Grease has to stay in, and dirt out, where a gripper's cam works in a pocket 49 mm across, open at the front face of its guide and chamfered to 50 mm there. At full stroke the cam stops 0.5 mm behind that face. Three jaws, 10 mm wide and 120° apart, stand out through it from radius 18 to 42 mm and move 6 mm outward. M3 threads are ready at radius 28.5 mm, 36° past each jaw. Midway between jaws, at radius 31.5 mm, M4 screws sit in 8 mm counterbores and must stay within reach. Folds of a rubber cover come to 2.3 mm in front of the face. The part carries no load; 1,000 a year.

With no load and 2.3 mm of room, thin sheet is enough. Stainless 304 needs no coating if coolant gets past the cover. At 1.2 mm it leaves 1.1 mm to the rubber folds and stays flat on three screws.

The outline is laser-cut and tumbled, so the notches need no tool of their own. A 66 mm disc overlaps the pocket's rim by 8 mm. Three notches 11 mm wide start at radius 17 mm, which clears the jaws by 0.5 mm at each side and 1 mm at their inner ends. They are open outward, since the jaws reach past the disc's edge. When the jaws open, a gap is left behind them, and there the cover alone keeps dirt out.

Scallops 11 mm across leave the M4 screws free, so they can be turned with the plate in place. There the overlap at the pocket's rim is down to 1 mm. The M3 holes are 3.4 mm, and the outline's corners are rounded to 1 mm.

The part in build123d (millimetres):

```python
"""End plate, from its outer face; the guide's front face is at z = 1.2, and one jaw is toward +x."""

import math
from build123d import *

BOLT_ANGLES = (60, 180, 300)
BOLT_R = 31.5
END_D, END_T, END_NOTCH_R, END_NOTCH_W, END_SCALLOP = 66, 1.2, 17, 11, 11
END_SCREW_R = 28.5
END_SCREW_ANGLES = (36, 156, 276)
END_HOLE = 3.4
FROM_LEFT = (Align.MIN, Align.CENTER)


def end_plate_outline():
    with BuildSketch() as outline:
        Circle(END_D / 2)
        with PolarLocations(END_NOTCH_R, 3):
            Rectangle(END_D / 2, END_NOTCH_W, align=FROM_LEFT, mode=Mode.SUBTRACT)
        with PolarLocations(BOLT_R, 3, BOLT_ANGLES[0]):
            Circle(END_SCALLOP / 2, mode=Mode.SUBTRACT)
        fillet([v for v in outline.vertices() if abs(math.hypot(v.X, v.Y) - END_D / 2) < 0.01 or math.hypot(v.X, v.Y) < END_NOTCH_R + 2], 1)
        with PolarLocations(END_SCREW_R, 3, END_SCREW_ANGLES[0]):
            Circle(END_HOLE / 2, mode=Mode.SUBTRACT)
    return outline.sketch


with BuildPart() as plate:
    extrude(end_plate_outline(), END_T)

result = plate.part
```
